- Carries a bought rubber tyre on a duct crawler; 160 a year.
- Datum: outer face of the machine's side case, distances outward along the axle.
- Tyre: 100 outside, 45 wide, from 4 to 49. Its two beads sit on a 56 mm diameter; each is 4 wide and starts 1.5 in from the tyre's side.
- Hub: 17 mm hexagon from 30 to 36, with a 20 mm round collar inboard of 30. The wheel rests on the end face at 36, held by an M6 nut with a 12 mm washer.
- Fixed bearing housing inside the wheel: 50 mm flange up to 3.5, screw heads within 48 mm diameter up to 6.5, then a 28 mm barrel up to 25.
- Nut and axle must not stand out beyond 49.
- Loads: 20 N weight, 2 N m peak torque, knocks against seams.

The tyre must not creep round or peel off in a turn. Each bead therefore gets its own channel, 4 wide and 2 deep between a lip and a rib, and is glued in. Channels, web and hexagonal socket would take several set-ups to machine, and 160 a year is too few for a mould. Printing in PA12 powder makes them in one piece.

The barrel wall is 2.5 mm thick. Its 51 mm bore clears the housing's screw heads by 1.5. A 3.5 mm web lies at 36, well outboard, so the bearing housing fits inside the wheel. Nut and washer still end within 49.

The socket is 17.3 across flats and 5.5 deep, with 3 mm of nylon outside its corners. At 2 N m its flats see about 5 MPa on average. Its boss stops 0.5 short of the hub's collar, so the nut clamps the web alone. The web has six 8 mm windows.

CAD program (FreeCAD, mm):

```python
"""Rim. Each bead is glued into a channel between a lip and a rib."""

import math

import FreeCAD as App
import Part
from FreeCAD import Vector

CLEAR = {2: 2.2, 2.5: 2.9, 3: 3.4, 4: 4.5, 5: 5.5, 6: 6.6}
TYRE_W = 45
TYRE_GAP = 4
RIM_D, RIM_WALL, RIM_LIP, RIM_WEB, RIM_WINDOWS, RIM_WINDOW_D = 56, 2.5, 1.5, 3.5, 6, 8  # 2.2 inch bead seat of 1:10 truck tyres
BEAD_W = 4
BEAD_H = 2
BEARING_W = 7
SEAL_W = 5
SEAL_STOP_T = 1
INNER_BEARING_Z = -3
COLLAR_L = 7
OUTER_BEARING_Z = INNER_BEARING_Z + BEARING_W + COLLAR_L
SEAL_Z = OUTER_BEARING_Z + BEARING_W + 1
BARREL_Z = SEAL_Z + SEAL_W + SEAL_STOP_T
HUB_Z = BARREL_Z + 1
HUB_L = 10
HUB_COLLAR = 4
HEX_AF = 17
WEB_Z = HUB_Z + HUB_L


def outline(corners):
    """A face through corners (u, v) or (u, v, radius)."""
    points = [Vector(c[0], c[1], 0) for c in corners]
    edges, ends = [], []
    for i, corner in enumerate(corners):
        p = points[i]
        if len(corner) < 3:
            ends.append((p, p, None))
            continue
        radius = corner[2]
        a = (points[i - 1] - p).normalize()
        b = (points[(i + 1) % len(points)] - p).normalize()
        half = a.getAngle(b) / 2
        setback = radius / math.tan(half)
        middle = p + (a + b).normalize() * (radius / math.sin(half) - radius)
        ends.append((p + a * setback, p + b * setback, middle))
    for i, (start, end, middle) in enumerate(ends):
        if middle is not None:
            edges.append(Part.Arc(start, middle, end).toShape())
        edges.append(Part.LineSegment(end, ends[(i + 1) % len(ends)][0]).toShape())
    return Part.Face(Part.Wire(edges))


def section(profile):
    """Half a section through (radius, z), to revolve about z."""
    return outline(profile).rotated(Vector(0, 0, 0), Vector(1, 0, 0), 90)


r, z0, z1 = RIM_D / 2, TYRE_GAP, TYRE_GAP + TYRE_W
boss_r, boss_z, inner = HEX_AF / 2 + 4.5, HUB_Z + HUB_COLLAR + 0.5, r - RIM_WALL
channel = [(inner + 1, 0), (r + BEAD_H, 0), (r + BEAD_H, RIM_LIP), (r, RIM_LIP), (r, RIM_LIP + BEAD_W), (r + BEAD_H, RIM_LIP + BEAD_W), (r + BEAD_H, 2 * RIM_LIP + BEAD_W), (r, 2 * RIM_LIP + BEAD_W)]
profile = section([(inner, z0 + 1), *[(u, z0 + v) for u, v in channel], *[(u, z1 - v) for u, v in channel[::-1]], (inner, z1 - 1), (inner, WEB_Z + RIM_WEB, 2),
                   (CLEAR[6] / 2, WEB_Z + RIM_WEB), (CLEAR[6] / 2, boss_z), (boss_r, boss_z), (boss_r, WEB_Z, 1.5), (inner, WEB_Z, 2)])
rim = profile.revolve(Vector(0, 0, 0), Vector(0, 0, 1), 360)

hex_r = (HEX_AF / 2 + 0.15) / math.cos(math.pi / 6)
hexagon = outline([(hex_r * math.cos(i * math.pi / 3), hex_r * math.sin(i * math.pi / 3)) for i in range(6)])
hexagon.translate(Vector(0, 0, boss_z))
rim = rim.cut(hexagon.extrude(Vector(0, 0, WEB_Z - boss_z)))

window = Part.makeCylinder(RIM_WINDOW_D / 2, RIM_WEB, Vector((boss_r + inner) / 2, 0, WEB_Z))
for i in range(RIM_WINDOWS):
    rim = rim.cut(window.rotated(Vector(0, 0, 0), Vector(0, 0, 1), i * 360 / RIM_WINDOWS))

result = rim
Part.show(result)
```
